Please design the shelf that carries the hydraulic motor inside our hedge cutter's welded drive frame. Datum: motor axis and mounting face, x forward, y to the far side.

The motor stands on top, shaft down. It has an 82.55 mm spigot, 2.8 mm deep, and two M12 bolts at x = ±53.2. The shaft is 30 mm thick at the face and ends 44 mm below it. The body is 132 mm tall and a fixed deck lies 142.6 mm above the face, so the motor has to come in from the far side. Under the deck, at x = 8, y = -39.9, an M8 weld nut hangs down 6.8 mm, and the end of its bolt 7.9 mm.

Around it are a rear wall at x = -75.7, a plate sloping at 62° whose underside is at x = 118.3 at face height, and a far wall at y = 91.1 with a 36 mm notch for the shaft. A near wall stands underneath, y = -82.4 to -72.9. A cover takes two M5 screws from below at x = -52 and 83, y = 81.1.

Loads: 100 Nm of torque, and 3.15 kN sideways from the crank pin, 67 mm below the face, reversing. We build 200 a year.

The sideways pull tilts the motor with 3.15 kN × 67 mm = 211 Nm, so the shelf is 12.7 mm S355 plate, welded to the walls around it.

There is only 10.6 mm of height above the motor, against 44 mm of shaft, so it can't be lowered in. A 36 mm slot runs from the centre to the far edge. It clears the 30 mm shaft by 3 mm a side and lines up with the wall's notch. The motor slides in raised by 3 to 3.5 mm: its spigot needs 2.8 mm, and the deck's weld nut leaves 3.8 mm. The nut's bolt would leave only 2.7 mm, so it goes in after the motor and comes out before it. The motor then drops its spigot into an 83.25 mm hole. That leaves 0.35 mm all round, which suits a laser-cut edge.

The plate is 194 × 182 mm. It overhangs the near wall by 8.5 mm, a ledge for the weld. Its square front edge touches the sloping plate only at the top, and the wedge below is open for weld.

The 13.5 mm motor holes are drilled and the two M5 holes tapped in a jig. Paint follows welding, with the motor's seat masked.

CAD program (CadQuery, mm):

```python
"""Motor shelf. The motor slides in along the slot and drops into its register.
The motor's axis is at x = y = 0. z = 0 is the shelf's underside; the mounting face is at z = 12.7."""

from math import radians, sin, sqrt, tan
import cadquery as cq

T5 = 4.76
T6 = 6.35
T8 = 7.94
T13 = 12.7
T16 = 15.88
T19 = 19.05
CLEAR = {5: 5.5, 6: 6.6, 8: 9, 10: 11, 12: 13.5, 14: 15.5, 16: 17.5}  # clearance holes
PITCH, TEETH = 76.2, 20
FINGER_BOLTS = [(i - (TEETH - 1) / 2) * PITCH for i in range(TEETH)]
RAIL_TOP = 35 - T5
RAIL_Z = RAIL_TOP - T8
HEAD_Y = FINGER_BOLTS[11]
CRANK, SHORT_ARM, ROD, LINK = 31.75, 110, 214, 116
PIVOT = (-94, HEAD_Y - PITCH / 2 + LINK)
MOTOR = (PIVOT[0] - ROD, PIVOT[1] - sqrt(SHORT_ARM ** 2 - CRANK ** 2))
THRUST_T = 1.52
END_PLAY, HUB_PLAY = 1.5, 0.2  # end play of the connecting rod on the crank pin, and of the linkage's hub on its pivot
HUB_LENGTH = 44
SADDLE_TOE = RAIL_Z + T6
PIVOT_Z = SADDLE_TOE + T19
HUB_Z = PIVOT_Z + THRUST_T + HUB_PLAY / 2
BELL_Z = HUB_Z + (HUB_LENGTH - T16) / 2
BALL_WIDE = 16
ROD_Z = BELL_Z - BALL_WIDE / 2
FLY_HIGH = 46.5
FLY_Z = ROD_Z + T19 / 2 + END_PLAY + THRUST_T
SPIGOT_D = 82.55
MOTOR_BOLTS = 106.4
SHAFT_SHOULDER = 8
MOTOR_HOLES = [(-MOTOR_BOLTS / 2, 0), (MOTOR_BOLTS / 2, 0)]
MOTOR_Z = FLY_Z + FLY_HIGH + SHAFT_SHOULDER
SADDLE_BACK = -390
SADDLE_KNEE = -125
SADDLE_ANGLE = 62
SADDLE_R = 12.7
WALL_X = SADDLE_BACK + T6
FAR_Y = 150
SHELF_Y = (-4, 178)
SHAFT_SLOT = 36
SHELF_SCREWS = [(x, FAR_Y + 18) for x in (-360, -225)]


def slope_x(z):
    """Where the upper face of the sloping plate lies at a height, both measured in the whole frame."""
    return SADDLE_KNEE - SADDLE_R * tan(radians(SADDLE_ANGLE / 2)) - (z - SADDLE_TOE) / tan(radians(SADDLE_ANGLE))


def under_x(z):
    return slope_x(z) - T6 / sin(radians(SADDLE_ANGLE))


SHELF_TAPS = [(x - MOTOR[0], y - MOTOR[1]) for x, y in SHELF_SCREWS]

x0, x1 = WALL_X - MOTOR[0], under_x(MOTOR_Z) - MOTOR[0]
y0, y1 = SHELF_Y[0] - MOTOR[1], SHELF_Y[1] - MOTOR[1]

result = (
    cq.Workplane("XY")
    .moveTo((x0 + x1) / 2, (y0 + y1) / 2)
    .rect(x1 - x0, y1 - y0)
    .extrude(T13)
    .moveTo(0, 0)
    .circle(SPIGOT_D / 2 + 0.35)
    .cutBlind(T13)
    .moveTo(0, SHELF_Y[1] / 2)
    .rect(SHAFT_SLOT, SHELF_Y[1])
    .cutBlind(T13)
    .pushPoints(MOTOR_HOLES)
    .circle(CLEAR[12] / 2)
    .cutBlind(T13)
    .pushPoints(SHELF_TAPS)
    .circle(5 / 2)
    .cutBlind(T13)
)
```
